An empty storage heater is top-heavy until it is loaded. This part holds it to the wall, and the installer fits it before the heater is pushed back into place.

From the wall face and the floor:

- Three timber studs, 455 mm apart.
- The heater's back is 35 mm from the wall. It carries two level steel tabs, upper faces 610 mm up, each with a 3.2 mm pilot hole 14 mm from the wall. The holes are 1,016 mm apart; the left one is 31 mm left of the first stud.
- The tabs arrive from the front and must slide under the part without being lifted.
- Pull: 60 N forward at each tab.
- Warm air rises through the gap, and most of it should stay open.
- The heater is 670 mm high and should hide the part.
- Allow for drilling errors. 20,000 a year.

I use a narrow rail on the wall with an ear over each tab, so only the ears cross the gap. It is one blank of 1.5 mm galvanised DX51D, pierced and folded. The upright is 34 mm high and the foot 9 mm deep, which leaves 26 of the 35 mm open between the ears.

Each ear is 32 mm wide. Its front lip slopes up 4 mm, so it rides over a tab as the heater is pushed back.

All slots are 14 x 5.5 mm. Those for the three stud screws run vertically and those in the ears sideways, so errors in both directions can be taken up.

The right ear is 75 mm beyond the last stud. At 60 N that is 4.5 N m, or about 140 MPa in the rail at the screw's slot. I want a pull test to confirm it.

The part in CadQuery (millimetres):

```python
"""Wall bracket. The origin is on the floor, under the middle of the heater's front face: x runs to the right,
y back to the wall face at 289.2, and z up."""

import cadquery as cq

DEPTH = 255
SKIN, FRAME = 0.8, 1.5  # sheet of case and chassis; each is bent round its own thickness
BACK_Y = DEPTH - SKIN
BRICK_L = 180
COLUMNS = 5
SIDE_BOARD = 40
END_GAP = 7
CORE_L = COLUMNS * BRICK_L + 2 * (SIDE_BOARD + END_GAP)
CORE_X = -57
LEFT_X = CORE_X - CORE_L / 2
RIGHT_X = CORE_X + CORE_L / 2
WALL_GAP = 35
SPACER_Z1 = 610
SPACER_WEB = 10
EAR_W, WALL_SLOT = 32, (14, 5.5)  # of the wall bracket
POST_XS = (LEFT_X - 11, RIGHT_X + 11)  # upright screw lines on the heater's back
BRACKET_SCREWS = [(x + SPACER_WEB + 12, BACK_Y + WALL_GAP - 14) for x in POST_XS]
WALL_SCREWS = [(x, 0) for x in (-455, 0, 455)]


def folded(t, start, end, *corners):
    """Sheet t thick, from start to end along X, with one bend to the left. Its section follows the three corners (y, z),
    with the metal on their left; the inner radius is t."""
    a, b, c = [cq.Vector(*corner) for corner in corners]
    first, last = [cq.Vector(p.y - q.y, q.x - p.x).normalized() * t for p, q in ((a, b), (b, c))]
    inner = b + (first + last) * (1 / (1 + first.dot(last) / t ** 2))
    middle = (start + end) / 2
    return (
        cq.Workplane("YZ", origin=(start, 0, 0))
        .polyline([a, b, c, c + last, inner, a + first])
        .close()
        .extrude(end - start)
        .edges(cq.selectors.NearestToPointSelector((middle, inner.x, inner.y)))
        .fillet(t)
        .edges(cq.selectors.NearestToPointSelector((middle, b.x, b.y)))
        .fillet(2 * t)
    )


wall, ears = BACK_Y + WALL_GAP, [x for x, y in BRACKET_SCREWS]
bracket = folded(
    FRAME, ears[0] - EAR_W / 2, ears[1] + EAR_W / 2, (wall - 9, SPACER_Z1), (wall, SPACER_Z1), (wall, SPACER_Z1 + 34)
)
for x in ears:  # their lips ride up over the heater's tabs
    bracket = bracket.union(
        folded(
            FRAME, x - EAR_W / 2, x + EAR_W / 2, (BACK_Y + 3, SPACER_Z1 + 4), (BACK_Y + 11, SPACER_Z1), (wall - 6, SPACER_Z1)
        )
    )

bracket_slots = (
    cq.Workplane("XY", origin=(0, 0, SPACER_Z1)).pushPoints(BRACKET_SCREWS).slot2D(*WALL_SLOT).extrude(FRAME)
)
wall_slots = (
    cq.Workplane("XZ", origin=(CORE_X, wall, SPACER_Z1 + 20))
    .pushPoints(WALL_SCREWS)
    .slot2D(*WALL_SLOT, angle=90)
    .extrude(FRAME)
)

result = bracket.cut(bracket_slots).cut(wall_slots)
```
